Under a hydraulic motor hangs a ring-shaped pan that catches stray oil, with the pump's drive passing through its middle. This part is the pan's floor and its fixing.
- Base: three seats facing down, 13 mm wide in 18 mm spot faces, with 1/4-20 threads on a 162 mm circle at 60°, 180° and 300°. Bosses begin 90 mm from the axis behind each seat.
- On top, joined oil-tight: an outer wall, steel tube 127×1.6 mm, and an inner pipe, steel tube 76.2×1.6 mm.
- Through the middle: a pump coupling 60 mm across, moving up and down.
- Load: about 1 kg of pan and 0.15 litre of oil.
- Weather and oil. 600 a year.

Since the load is only about a kilogram, welding and fixing decide the shape. One flat blank does both jobs: a ring with three tabs, laser cut from 2.66 mm DC01, which welds well. It has no bends. Zinc plating comes after welding.

The ring is 136 mm across, so 4.5 mm stands outside the 127 mm wall for the weld bead. The 72 mm hole is 1 mm smaller than the inner pipe's bore, which gives that pipe a full seat and still leaves the coupling 6 mm all round.

The tabs are 15 mm wide with round ends, to sit within the 18 mm spot faces. They end 88.5 mm from the axis, 1.5 mm short of the bosses. Their 7 mm holes give the 1/4 inch screws 0.65 mm of play to take up errors in the welded pan.

CAD program (CadQuery, mm):

```python
"""Pan floor."""

import cadquery as cq

BOSS_TURN = 60
PAN_CIRCLE = 162
PAN_T = 2.66
PAN_FLOOR_D = 136
PAN_HOLE = 72
TAB_W = 15
TAB_HOLE = 7

outline = (
    cq.Sketch()
    .circle(PAN_FLOOR_D / 2)
    .parray(PAN_CIRCLE / 4, BOSS_TURN, 360, 3)
    .slot(PAN_CIRCLE / 2, TAB_W)
    .reset()
    .circle(PAN_HOLE / 2, mode="s")
    .parray(PAN_CIRCLE / 2, BOSS_TURN, 360, 3)
    .circle(TAB_HOLE / 2, mode="s")
    .reset()
    .clean()
)

floor = cq.Workplane("XY").placeSketch(outline).extrude(PAN_T)

result = floor
```
